- Ends the turn of a robot's waist when the control fails; it may be ruined in doing so, but the castings may not.
- Seat: a reamed hole, 18 mm across and 30 deep, in the top of a ductile iron pillar, 179 mm from the waist axis.
- Over the free part goes a bought polyurethane tube, 17.5 mm inside, 25 outside and 38 long.
- The turret's lug sweeps past between 18 and 40 mm above the pillar's top.
- The waist drive pushes with up to 1,500 N·m.
- A new one must go in on site, without machining.
- 300 a year, and spares.

This pin has to be the weakest piece in the path, so its strength matters as much as its yield point: the yield point sets when it bends, and the strength how hard it can press the seat. The lug bears on it from 18 to 38 mm up, which is a lever of 28 mm.

In mild steel S235 a 17.96 mm pin starts to yield at 128 N·m of bending, or 820 N·m at the waist. It is fully plastic at 217 N·m, or about 1,390. The drive's 1,500 N·m is 8 % more, so it bends the pin. But mild steel hardens as it bends: at its least strength, 360 MPa, the pin holds 348 N·m, or about 2,220 at the waist, so the drive alone can't fold it. The seat's mouth then bears about 220 MPa, under the 250 at which ductile iron yields. S355 hardens to 470 MPa or more, and would press the mouth with about 290.

Two things are still open. The moving arm's blow, on top of the drive's push, may fold the pin and let the lug past; and a bar stronger than about 400 MPa may crush the seat's mouth. A pin must be tried on a robot at full speed and load with the drive still pushing, and the seat gauged afterwards, before anyone relies on this stop. Hardened steel would stay straight and load the iron seat instead.

The length is 68 mm: 30 in the seat and 38 under the tube. One diameter serves both ends, so it is turned and parted from bar, with small chamfers. It is 0.04 mm under the hole's size, which leaves a film for retaining compound, and a new pin needs no press.

The model, in build123d:

```python
"""Waist stop. The turret's lug meets its sleeve 4 degrees past either limit of the waist's turn. It is soft, and set in with retaining compound: a runaway bends it, and it is renewed.
The pin stands on the Z axis; z is measured from the underside of the robot's base, so the pillar's top is at z = 120"""

import math
from collections import namedtuple
from build123d import *

X = Vector(1, 0, 0)
Z = Vector(0, 0, 1)
LEAD = 0.6
PITCH = {3: 0.5, 4: 0.7, 5: 0.8, 6: 1, 8: 1.25, 10: 1.5, 24: 1.5}
TAP_DRILL = {3: 2.5, 4: 3.3, 5: 4.2, 6: 5, 8: 6.8, 10: 8.5, 24: 22.5}
CLEAR = {3: 3.4, 4: 4.5, 5: 5.5, 6: 6.6, 8: 9, 10: 11}
HEAD = {3: 5.5, 4: 7, 5: 8.5, 6: 10, 8: 13, 10: 16}
KEY_W, KEY_L = {8: 2, 10: 3, 40: 3}, 10  # DIN 6885 A keys by shaft; the thin wall of the 40 mm shaft takes a small one
KEY_SINK = {2: 1.2, 3: 1.8}
DOWEL_L = {4: 12, 6: 20, 8: 24}
Diamond = namedtuple("Diamond", "head_l land shank shank_l")
DIAMONDS = {4: Diamond(4, 0.8, 3, 5), 6: Diamond(7, 1, 4, 6), 8: Diamond(10, 1.6, 6, 9)}  # locating pins by their heads, after DIN 6321 form C
GROOVE_W = 2.7
PLAY = 0.04  # a spigot in its bore, taken off the spigot
GRIP = 0.01
J4_OD = 147
J4_IN_D = 60
J4_IN = 39.5
J4_IN_PCD = 50
Bearing = namedtuple("Bearing", "bore od width inner")
B608, B3200, B6900, B6901 = Bearing(8, 22, 7, 12.5), Bearing(10, 30, 14, 16), Bearing(10, 22, 6, 13.8), Bearing(12, 24, 6, 15.8)
B6808, B6812, CROSSED = Bearing(40, 52, 7, 44.2), Bearing(60, 78, 10, 66), Bearing(60, 90, 13, 73.7)
BELT_FORM = {3: (0.381, 0.8, 1.28, 2, 12), 5: (0.572, 1.17, 2.16, 3.25, 20)}  # HTD: pitch line, back, groove depth, groove width, pulley width
MITRE_BACK = 20.5
MITRE_FRONT = 9.5
SHIM = (10, 16, 0.5)  # DIN 988, picked for each mitre gear to take the pair's play out
WHEEL_TEETH, PINION_TEETH, BACKLASH = 80, 17, 0.01  # module 1; each tooth is so much thin when the eccentric and the shims are set, which leaves 3 arcmin at the flange
BOX_TOP = 120
STOP_D = 18
STOP_SINK = 30
STOP_TOP = 158
J4_SEAT = -203
RING_R, RING_T, RING_PCD = 86, 12, 159  # the dark ring at the barrel's mouth
J4_SHAFT_ID = 34
J4_SHAFT_FLANGE = 6
J4_PULLEY_X = -53
J4_COLLAR = 42.5
J4_SHAFT_END = -27
CIRCLIP_GROOVE = 37.5
CIRCLIP_SLOT = 1.85
J4_RIM = 66
J4_PILOT_L = 2
FORK_NEAR = -72
NEAR_PAD = -60
PLATE_T = 4
SEAT_FLANGE, SEAT_BODY, SEAT_PCD, SEAT_HOLE, SPACER = 54, 28, 42, 7, 16  # the intermediate shaft's seat; its wide holes let it tighten its belt
INNER_BELT = -73
OUTER_BELT = -85.5
SMALL_SHAFT, GEAR_SHAFT, SHAFT_HEAD_L, NIP = 8, 10, 2, 0.3  # each shaft ends NIP short, so that its end screw clamps
SHAFT_HEAD, END_SCREW = {SMALL_SHAFT: 12, GEAR_SHAFT: 13}, {SMALL_SHAFT: 3, GEAR_SHAFT: 4}
HOUSING_BOTTOM = -118
NEAR_LEG = -70
CROSS_BORE = 37
PINION_Y = -(WHEEL_TEETH + PINION_TEETH) / 2
WHEEL_TOP = -104
WHEEL_FACE = 10
WHEEL_PCD = 53
WHEEL_PILOT = 3
RACE_TOP = HOUSING_BOTTOM + 2
WHEEL_HUB_TOP = -95
LIP_SEAL = (50, 58, 4)
LINER_SEAT = 48
LINER_COLLAR = 2
LOWER_BEARING, UPPER_BEARING = WHEEL_TOP + 1, -MITRE_BACK - SHIM[2] - B6900.width  # lower faces
ECCENTRIC, ECCENTRIC_D, ECCENTRIC_COLLAR, ECCENTRIC_COLLAR_L, ECCENTRIC_BORE = 0.4, 33, 35, 3, 18
CARTRIDGE_COLLAR, CARTRIDGE_END, CARTRIDGE_PCD, CARTRIDGE_NOSE, CARTRIDGE_LIP = 64, -85, 48, -66, 26
INPUT_BEARING = PINION_Y - MITRE_BACK - SHIM[2]  # its inner face
FLANGE_FACE, TOOL_SPIGOT, TOOL_SPIGOT_L, TOOL_BORE, TOOL_PCD, TOOL_SHOULDER = -140, 62, 6, 44, 56, 68  # hollow tool flange: 62 h7, 8 x M4 on 56, pin 4 H7
ADAPTER_D, ADAPTER_NECK, ADAPTER_STEP, ADAPTER_END, ADAPTER_BORE, MOUNT_PCD = 88, 72, -145, -152, 40, 78


def polar(radius, angle, centre=(0, 0)):
    return centre[0] + radius * math.cos(math.radians(angle)), centre[1] + radius * math.sin(math.radians(angle))


def circle_of(pcd, count, start=0, centre=(0, 0)):
    return [polar(pcd / 2, start + k * 360 / count, centre) for k in range(count)]


def rectangle(u0, v0, u1, v1, r=0):
    return [(u0, v0, r), (u1, v0, r), (u1, v1, r), (u0, v1, r)]


def moved(corners, du, dv):
    return [(u + du, v + dv, *rest) for u, v, *rest in corners]


def turns_of(corners):
    """Each corner (u, v, radius) of an outline that runs anticlockwise, with its way in, way out and turn."""
    for k, (u, v, r) in enumerate(corners):
        here, before, after = Vector(u, v), Vector(*corners[k - 1][:2]), Vector(*corners[(k + 1) % len(corners)][:2])
        way_in, way_out = (here - before).normalized(), (after - here).normalized()
        yield here, r, way_in, way_out, math.atan2(way_in.cross(way_out).Z, way_in.dot(way_out))


def outline(corners):
    """A face of straight lines and tangent arcs."""
    bends = []
    for here, r, a, b, turn in turns_of(corners):
        reach = r * math.tan(abs(turn) / 2)
        bends.append((here - a * reach, here + (b - a).normalized() * (r / math.cos(turn / 2) - r), here + b * reach, r, a))
    edges = []
    for k, (start, middle, end, r, way) in enumerate(bends):
        last = bends[k - 1][2]
        if (start - last).dot(way) > 0.15 or not r:
            edges.append(Edge.make_line(last, start))
            last = start
        if r:
            edges.append(Edge.make_three_point_arc(last, middle, end))
    return Face(Wire(edges))


def turned(profile, at=(0, 0, 0), along=Z):
    """A profile of (radius, length) or (radius, length, fillet), revolved about a line."""
    face = outline([(*p, 0)[:3] for p in profile])
    return Plane(at, z_dir=along) * Solid.revolve(Plane.XZ * face, 360, Axis.Z)


def on_z(z, points):
    return [Vector(x, y, z) for x, y in points]


Cut = namedtuple("Cut", "kind points along d depth")


def cutter(cut):
    r, depth = cut.d / 2, cut.depth
    if cut.kind == "face":
        return turned([(0, -depth), (r, -depth), (r, 0), (0, 0)])
    if cut.kind == "seat":
        return turned([(0, -0.5), (r + LEAD, -0.5), (r + LEAD, 0), (r, LEAD), (r, depth), (0, depth)])
    if cut.kind == "sink":
        return turned([(0, -0.5), (1.12 * cut.d, -0.5), (1.12 * cut.d, 0), (CLEAR[cut.d] / 2, 1.12 * cut.d - CLEAR[cut.d] / 2), (CLEAR[cut.d] / 2, depth), (0, depth)])
    if cut.kind == "groove":
        return turned(rectangle(r - GROOVE_W / 2, -0.5, r + GROOVE_W / 2, depth))
    if cut.kind == "blind":
        return turned([(0, -0.5), (r, -0.5), (r, depth), (0, depth + 0.6 * r)])
    if cut.kind == "tap":
        core, end = TAP_DRILL[cut.d] / 2, depth + 2 * PITCH[cut.d]
        return turned([(0, -0.5), (r, -0.5), (r, depth), (core, depth), (core, end), (0, end + 0.36 * core)])
    return turned([(0, -0.5), (r, -0.5), (r, depth), (0, depth)])


def dowel_hole(d, at, along, through=0):
    """Takes half of a dowel, or goes through a piece of that thickness"""
    return Cut("ream", [Vector(at)], along, d, through or DOWEL_L[d] / 2 + 1)


def shank_hole(head, at, along, through=0):
    """Takes the shank of a diamond pin, or goes through a piece of that thickness"""
    return dowel_hole(DIAMONDS[head].shank, at, along, through or DIAMONDS[head].shank_l + 2)


def machine(cuts):
    """Takes round features out of the part that is being built."""
    for kinds in (("face",), ("room",), ("seat", "groove"), ("blind",), ("drill", "counterbore", "ream", "tap", "tap through", "plug", "sink")):
        tools = [Plane(p, z_dir=cut.along) * cutter(cut) for cut in cuts.values() if cut.kind in kinds for p in cut.points]
        if tools:
            add(tools, mode=Mode.SUBTRACT)


def slot(centre, length, width):
    return moved(rectangle(-(length + width) / 2, -width / 2, (length + width) / 2, width / 2, width / 2), *centre)


def flank(teeth, radius, backlash=BACKLASH):
    """Half the angle of a module 1, 20 degree involute tooth at a radius."""
    involute = lambda a: math.tan(a) - a
    base = teeth / 2 * math.cos(math.radians(20))
    return (math.pi / 2 - backlash) / teeth + involute(math.radians(20)) - involute(math.acos(min(base / radius, 1)))


def spur(teeth):
    root, tip, edges = teeth / 2 - 1.25, teeth / 2 + 1, []
    radii = [max(root, teeth / 2 * math.cos(math.radians(20))), teeth / 2, tip]
    for k in range(teeth):
        at = lambda r, way, step=0: Vector(*polar(r, math.degrees(way * flank(teeth, r)) + (k + step) * 360 / teeth))
        edges += [Edge.make_three_point_arc(*[at(r, -1) for r in radii]), Edge.make_line(at(tip, -1), at(tip, 1)),
                  Edge.make_three_point_arc(*[at(r, 1) for r in radii[::-1]]), Edge.make_line(at(root, 1), at(root, -1, 1))]
        if radii[0] > root:
            edges += [Edge.make_line(at(root, way), at(radii[0], way)) for way in (-1, 1)]
    return Face(Wire(edges))


def sunk(d, points, along, depth):
    """A counterbore for a cap screw, and its hole."""
    return {f"M{d} heads": Cut("counterbore", points, along, HEAD[d] + (0.5 if d < 6 else 1), d + 0.4), f"M{d} holes": Cut("drill", points, along, CLEAR[d], depth + 1)}


Round = namedtuple("Round", "outside bore top cuts keys")


def stepped(steps, top, way):
    """The line of such steps, with a lead-in on each edge that stands out (way 1: outside, -1: bore); a groove's edges stay sharp."""
    line, ends = [], [z for _, z in steps[1:]] + [top]
    for k, (d, z) in enumerate(steps):
        r, end = d / 2, ends[k]
        rise = [way * (d - steps[j][0]) / 2 * (ends[j] - steps[j][1] >= 2) if 0 <= j < len(steps) else 1 for j in (k - 1, k + 1)]
        low, high = [(LEAD if d > 30 else NIP) * (step >= 1 and end - z > 1.5) for step in rise]
        line += [(r - way * low, z), (r, z + low)] if low else [(r, z)]
        line += [(r, end - high), (r - way * high, end)] if high else [(r, end)]
    return line


def profile_of(piece):
    inner = stepped(piece.bore, piece.top, -1) if piece.bore else [(0, piece.outside[0][1]), (0, piece.top)]
    return stepped(piece.outside, piece.top, 1) + inner[::-1]


def end_thread(shaft, top):
    return {"end screw": Cut("tap", [Z * top], -Z, END_SCREW[shaft], 2 * END_SCREW[shaft] + 2)}


def headed_shaft(d, length, keys):
    return Round([(SHAFT_HEAD[d], -SHAFT_HEAD_L), (d, 0)], [], length - NIP, end_thread(d, length - NIP), [(d, z) for z in keys])


PULLEY_W = BELT_FORM[3][4]
J4_SHAFT_AT = J4_SEAT + J4_IN
J4_BEARING_X = J4_PULLEY_X - 5 - B6808.width
CIRCLIP_X = J4_PULLEY_X + BELT_FORM[5][4]
SEAT_END = NEAR_PAD - PLATE_T + 2 * B608.width + SPACER
INPUT_AT = PINION_Y - MITRE_FRONT
RACE_BOTTOM = RACE_TOP - CROSSED.width
WHEEL_SCREWS, TOOL_SCREWS = circle_of(WHEEL_PCD, 8)[1:], circle_of(TOOL_PCD, 8, 22.5)  # the flange's pin hole lies in the eighth wheel screw's place
FLANGE_TOP, MITRE_L, ECCENTRIC_TOP = RACE_TOP - WHEEL_PILOT - NIP, MITRE_BACK - MITRE_FRONT, UPPER_BEARING + B6900.width
MOUNT_SCREWS, MOUNT_DOWEL = circle_of(MOUNT_PCD, 4, 45), Vector(MOUNT_PCD / 2, 0, ADAPTER_END)
ADAPTER_TOP = FLANGE_FACE + TOOL_SPIGOT_L / 2
J4_JOURNAL, J5_JOURNAL, LOWER_JOURNAL, UPPER_JOURNAL = (bearing.bore + GRIP for bearing in (B6808, B6812, B6901, B6900))
ROUNDS = {
    "j4 ring": Round([(2 * RING_R, 0)], [(J4_OD + 2, 0)], RING_T, sunk(4, on_z(RING_T, circle_of(RING_PCD, 6)), -Z, RING_T), []),
    "waist stop": Round([(STOP_D - PLAY, BOX_TOP - STOP_SINK)], [], STOP_TOP, {}, []),
    "j4 drive shaft": Round([(d, x - J4_SHAFT_AT) for d, x in ((J4_RIM, J4_SHAFT_AT - J4_PILOT_L), (J4_COLLAR, J4_SHAFT_AT + J4_SHAFT_FLANGE), (J4_JOURNAL, J4_BEARING_X),
                                                               (CIRCLIP_GROOVE, CIRCLIP_X), (J4_JOURNAL, CIRCLIP_X + CIRCLIP_SLOT))], [(J4_IN_D, -J4_PILOT_L), (J4_SHAFT_ID, 0)], J4_SHAFT_END - J4_SHAFT_AT,
                            {"screws": Cut("drill", on_z(0, circle_of(J4_IN_PCD, 6, 30)), Z, CLEAR[4], J4_SHAFT_FLANGE + 1)}, [(B6808.bore, CIRCLIP_X - 10 - J4_SHAFT_AT)]),
    "bearing seat": Round([(SEAT_BODY, NEAR_PAD - SEAT_END), (SEAT_FLANGE, 0)], [(B608.od - GRIP, NEAR_PAD - SEAT_END), (B608.od - 3, PLATE_T - B608.width - SPACER), (B608.od - GRIP, PLATE_T - B608.width)], PLATE_T,
                          {"screws": Cut("drill", on_z(PLATE_T, circle_of(SEAT_PCD, 3, 90)), -Z, SEAT_HOLE, PLATE_T + 1)}, []),
    "bearing spacer": Round([(SHAFT_HEAD[SMALL_SHAFT] - 0.5, 0)], [(SMALL_SHAFT + 0.1, 0)], SPACER, {}, []),
    "intermediate shaft": headed_shaft(SMALL_SHAFT, SEAT_END - OUTER_BELT + PULLEY_W, [SEAT_END - y + PULLEY_W / 2 for y in (INNER_BELT, OUTER_BELT)]),
    "j6 input shaft": headed_shaft(GEAR_SHAFT, INPUT_AT - OUTER_BELT + PULLEY_W, [MITRE_L / 2, INPUT_AT - OUTER_BELT + PULLEY_W / 2]),
    "j6 cartridge": Round([(CROSS_BORE - PLAY, -CARTRIDGE_NOSE), (CARTRIDGE_COLLAR, -NEAR_LEG), (J5_JOURNAL, -FORK_NEAR)], [(B3200.od - GRIP, -CARTRIDGE_NOSE), (CARTRIDGE_LIP, B3200.width - INPUT_BEARING)], -CARTRIDGE_END,
                          sunk(4, on_z(-CARTRIDGE_END, circle_of(CARTRIDGE_PCD, 4, 45)), -Z, NEAR_LEG - CARTRIDGE_END), []),
    "pinion shaft": Round([(PINION_TEETH + 2, WHEEL_TOP - WHEEL_FACE), (B6901.bore + 2, WHEEL_TOP), (LOWER_JOURNAL, LOWER_BEARING), (B6901.bore - 0.2, LOWER_BEARING + 8), (UPPER_JOURNAL, UPPER_BEARING), (GEAR_SHAFT, ECCENTRIC_TOP)],
                          [], -MITRE_FRONT - NIP, end_thread(GEAR_SHAFT, -MITRE_FRONT - NIP), [(GEAR_SHAFT, KEY_L / 2 + 0.2 - MITRE_BACK)]),
    "pinion eccentric": Round([(ECCENTRIC_COLLAR, LOWER_BEARING), (ECCENTRIC_D - PLAY / 2, LOWER_BEARING + ECCENTRIC_COLLAR_L)], [(ECCENTRIC_BORE, LOWER_BEARING)], ECCENTRIC_TOP,
                              {"lower seat": Cut("seat", [Vector(-ECCENTRIC, 0, LOWER_BEARING)], Z, B6901.od - GRIP, B6901.width),
                               "upper seat": Cut("seat", [Vector(-ECCENTRIC, 0, ECCENTRIC_TOP)], -Z, B6900.od - GRIP, B6900.width)}, []),
    "j6 wheel": Round([(CROSSED.bore - PLAY, RACE_TOP - WHEEL_PILOT), (TOOL_SHOULDER, RACE_TOP), (WHEEL_TEETH + 2, WHEEL_TOP - WHEEL_FACE), (LIP_SEAL[0], WHEEL_TOP)], [(TOOL_BORE, RACE_TOP - WHEEL_PILOT)], WHEEL_HUB_TOP,
                      {"screws": Cut("tap", on_z(RACE_TOP - WHEEL_PILOT, WHEEL_SCREWS), Z, 3, 9)}, []),
    "tool flange": Round([(TOOL_SPIGOT - 0.02, FLANGE_FACE), (TOOL_SHOULDER, FLANGE_FACE + TOOL_SPIGOT_L), (CROSSED.bore, RACE_BOTTOM)], [(TOOL_BORE, FLANGE_FACE)], FLANGE_TOP,
                         {**sunk(3, on_z(FLANGE_FACE, WHEEL_SCREWS), Z, FLANGE_TOP - FLANGE_FACE), "tool screws": Cut("tap", on_z(FLANGE_FACE, TOOL_SCREWS), Z, 4, 10),
                          "pin": Cut("ream", on_z(FLANGE_FACE, [(TOOL_PCD / 2, 0)]), Z, 4, 5)}, []),
    "torch adapter": Round([(ADAPTER_D, ADAPTER_END), (ADAPTER_NECK, ADAPTER_STEP)], [(ADAPTER_BORE, ADAPTER_END), (LINER_SEAT, FLANGE_FACE - LINER_COLLAR), (TOOL_SPIGOT, FLANGE_FACE)], ADAPTER_TOP,
                           {**sunk(4, on_z(ADAPTER_END, TOOL_SCREWS), Z, FLANGE_FACE - ADAPTER_END), "mount screws": Cut("tap through", on_z(ADAPTER_END, MOUNT_SCREWS), Z, 5, ADAPTER_STEP - ADAPTER_END),
                            "pin": shank_hole(4, (TOOL_PCD / 2, 0, ADAPTER_END), Z, FLANGE_FACE - ADAPTER_END + 1), "mount dowel": shank_hole(4, MOUNT_DOWEL, Z, ADAPTER_STEP - ADAPTER_END + 1)}, []),
}


def key_slab(width, x, z):
    """The seat of a round-ended key, with its floor on x."""
    return Solid.extrude(Plane((x, 0, z), x_dir=Z, z_dir=X) * outline(slot((0, 0), KEY_L - width, width)), X * width)


def key_floor(shaft):
    return shaft / 2 - KEY_SINK[KEY_W[shaft]]


name = "waist stop"
teeth = 0

piece = ROUNDS[name]
with BuildPart() as turning:
    add(turned(profile_of(piece)))
    if teeth:
        with BuildSketch(Plane.XY.offset(WHEEL_TOP)):
            Circle(teeth / 2 + 2)
            add(spur(teeth), mode=Mode.SUBTRACT)
        extrude(amount=-WHEEL_FACE, mode=Mode.SUBTRACT)
    for d, z in piece.keys:
        add(key_slab(KEY_W[d], key_floor(d), z), mode=Mode.SUBTRACT)
    machine(piece.cuts)

result = turning.part
```
